The ram of a press brake runs on four carriages and tilts a little when its two screws disagree. Each carriage carries a bronze plate, on which a steel block fixed to the ram has to turn without lifting off. The pivot between them is yours: 240 a year, four a machine.

Measure from the face where block and plate meet. Toward the carriage, the plate has a bore of 30, 8 long, then a greased recess of 44, 8 deep; the carriage closes it at 16. The other way, the block is tapped M12 on the same axis and is 22 or 25 thick. The pivot goes in from the recess, before the carriage is fitted.

Play: 0.1 mm at most, across and along the axis.

Worst case is a broken belt, with an estimated tilt of 0.5°. The upper carriages sit 453 mm above the lower ones, so the two spring leaves at each upper one, 38 x 4 and 120 long, then bend 453 × tan 0.5° = 3.95 mm and push sideways with 2 × 12EIδ/L³ = 2.3 kN.

One turned piece does three jobs: a thread holds it in the block, a journal turns in the bronze, and a head keeps the two together. It is made of quenched and tempered 42CrMo4, so that the bronze wears and not the pivot.

The journal is 29.94 in diameter and 8.06 long. That gives 0.06 mm of play in the bore and as much under the head, so the block stays free when the pivot is screwed up tight. At 2.3 kN the bronze sees 2,300 / (30 × 8) = 9.6 MPa.

The head is 42 across and 7 high. It clears the recess by 1 mm all round and the carriage by 0.9 mm. Nothing can stand out there for a spanner, so two holes of 6 mm are sunk 5 deep into its face for a pin spanner.

The M12 end is 18 long and stays inside the thinner block. A neck of 9.4 behind the thread lets the shoulder seat flat.

The part in build123d (millimetres):

```python
"""Guide pivot. It is screwed tight into its block, with thread lock; its head keeps the block on the plate, free to turn, so that a tilt of the ram puts no moment on the carriage."""

from build123d import *

UP = (0, 0, 1)
PIVOT_D = 30
PIVOT_L = 8
PIVOT_PLAY = 0.06
PIVOT_HEAD = (42, 7)
PIVOT_THREAD, PIVOT_THREAD_L, PIVOT_RELIEF, SPANNER_CIRCLE, SPANNER_HOLE = 12, 18, (9.4, 3), 28, (6, 5)  # pairs: diameter and length


def on(x, y, z, axis=UP, along=None):
    """A place whose z points along axis, and whose x points along 'along'."""
    return Location(Plane((x, y, z), x_dir=along, z_dir=axis))


def circle(d, angles, z, axis=UP):
    return [Rot(0, 0, a) * on(d / 2, 0, z, axis) for a in angles]


LOW = (Align.CENTER, Align.CENTER, Align.MIN)
CUT = Mode.SUBTRACT


def rod(d, z0, z1, mode=Mode.ADD, at=(Pos(),)):
    """A cylinder or bore along the z of each place."""
    with Locations(*[place * Pos(0, 0, z0) for place in at]):
        Cylinder(d / 2, z1 - z0, align=LOW, mode=mode)


def outline(*points):
    """A sketch through corners (u, v) or (u, v, radius)."""
    with BuildSketch() as sketch:
        Polygon(*[p[:2] for p in points], align=None)
        for u, v, radius in (p for p in points if len(p) == 3):
            fillet(sketch.vertices().sort_by_distance((u, v, 0))[0], radius)
    return sketch.sketch


def turned(*points, mode=Mode.ADD):
    """Revolves an outline (radius, z) about Z."""
    revolve(Plane.XZ * outline(*points), axis=Axis.Z, mode=mode)


thread, journal, under = PIVOT_THREAD / 2, (PIVOT_D - PIVOT_PLAY) / 2, PIVOT_L + PIVOT_PLAY
(neck, neck_l), head, top = PIVOT_RELIEF, PIVOT_HEAD[0] / 2, under + PIVOT_HEAD[1]
with BuildPart() as pivot:
    turned((0, -PIVOT_THREAD_L), (thread - 1, -PIVOT_THREAD_L), (thread, 1 - PIVOT_THREAD_L), (thread, -neck_l), (neck / 2, -neck_l), (neck / 2, 0),
           (journal, 0), (journal, under), (head, under), (head, top), (0, top))
    rod(SPANNER_HOLE[0], -SPANNER_HOLE[1], 0, CUT, circle(SPANNER_CIRCLE, (0, 180), top))  # for a pin spanner

result = pivot.part
```
